- A plate clamped between two waveguide flanges, face to face with a second plate like it. A window frame 10 mm thick shares the joint. The two plates together correct the match between a 100 kW, 915 MHz source and its horns.
- Datum: the guide's centre. The guide is 247.65 mm wide and 123.8 mm high inside.
- Flanges: 337 × 213 mm.
- M10 bolts: three at each side, x = ±149.2, and six above and below, y = ±87.3, all 50.8 mm apart and centred.
- Dowels of 8 mm in two of the four corners, x = ±149.2, y = ±87.3.
- The correction needed is known only once the machine is measured, so plates will be exchanged on site.
- The full wall current crosses both faces.
- Two per machine, ten a year.

Narrowing the broad side while keeping the full height gives an inductive step, and no edge comes nearer to the opposite broad wall, where the field could arc over. The opening is 190 × 123.8 mm. A guide 190 mm wide still passes everything above 789 MHz, so 915 MHz gets through. The exact width has to be proved when the guide is matched.

Outline and bolt pattern repeat the flange, with 11 mm bolt holes. All four corners have an 8.2 mm dowel hole, so the plate fits whichever two dowels are there and can be turned round.

It is bare 5052 sheet, 4 mm thick, because paint would interrupt the wall current. A new opening is only a changed laser contour, which suits a part that is swapped by trial.

CAD program (FreeCAD, mm):

```python
"""Adjusting plate."""

import FreeCAD as App
import Part
from FreeCAD import Vector

M3 = 3
M4 = 4
M5 = 5
M6 = 6
M8 = 8
M10 = 10
M12 = 12
CLEAR = {M3: 3.4, M4: 4.5, M5: 5.5, M6: 6.6, M8: 9, M10: 11, M12: 13.5}


def grid(xs, ys):
    return [(x, y) for x in xs for y in ys]


def corners(width, height):
    return grid((-width / 2, width / 2), (-height / 2, height / 2))


def row(first, step, count):
    return [first + step * k for k in range(count)]


GUIDE_B = 123.8
FLANGE = (337, 213)
FLANGE_X = 149.2
FLANGE_Y = 87.3
FLANGE_PITCH = 50.8
FLANGE_BOLTS = grid((-FLANGE_X, FLANGE_X), (0, -FLANGE_PITCH, FLANGE_PITCH)) + grid(row(-2.5 * FLANGE_PITCH, FLANGE_PITCH, 6), (-FLANGE_Y, FLANGE_Y))
DOWEL_HOLE = 8.2
FLANGE_DOWELS = corners(2 * FLANGE_X, 2 * FLANGE_Y)
IRIS_T = 4
IRIS_W = 190


def block(width, height, z, thickness):
    return Part.makeBox(width, height, thickness, Vector(-width / 2, -height / 2, z))


def holes(d, spots):
    return [Part.makeCylinder(d / 2, IRIS_T + 2, Vector(x, y, -1)) for x, y in spots]


t = IRIS_T
opening = (IRIS_W, GUIDE_B)
bolt_hole = CLEAR[M10]
dowel_hole = DOWEL_HOLE

plate = block(*FLANGE, 0, t)
upright = [e for e in plate.Edges if e.BoundBox.ZLength > t / 2]
plate = plate.makeFillet(8, upright)
plate = plate.cut(block(*opening, -1, t + 2))
plate = plate.cut(holes(bolt_hole, FLANGE_BOLTS) + holes(dowel_hole, FLANGE_DOWELS))

result = plate
Part.show(result)
```
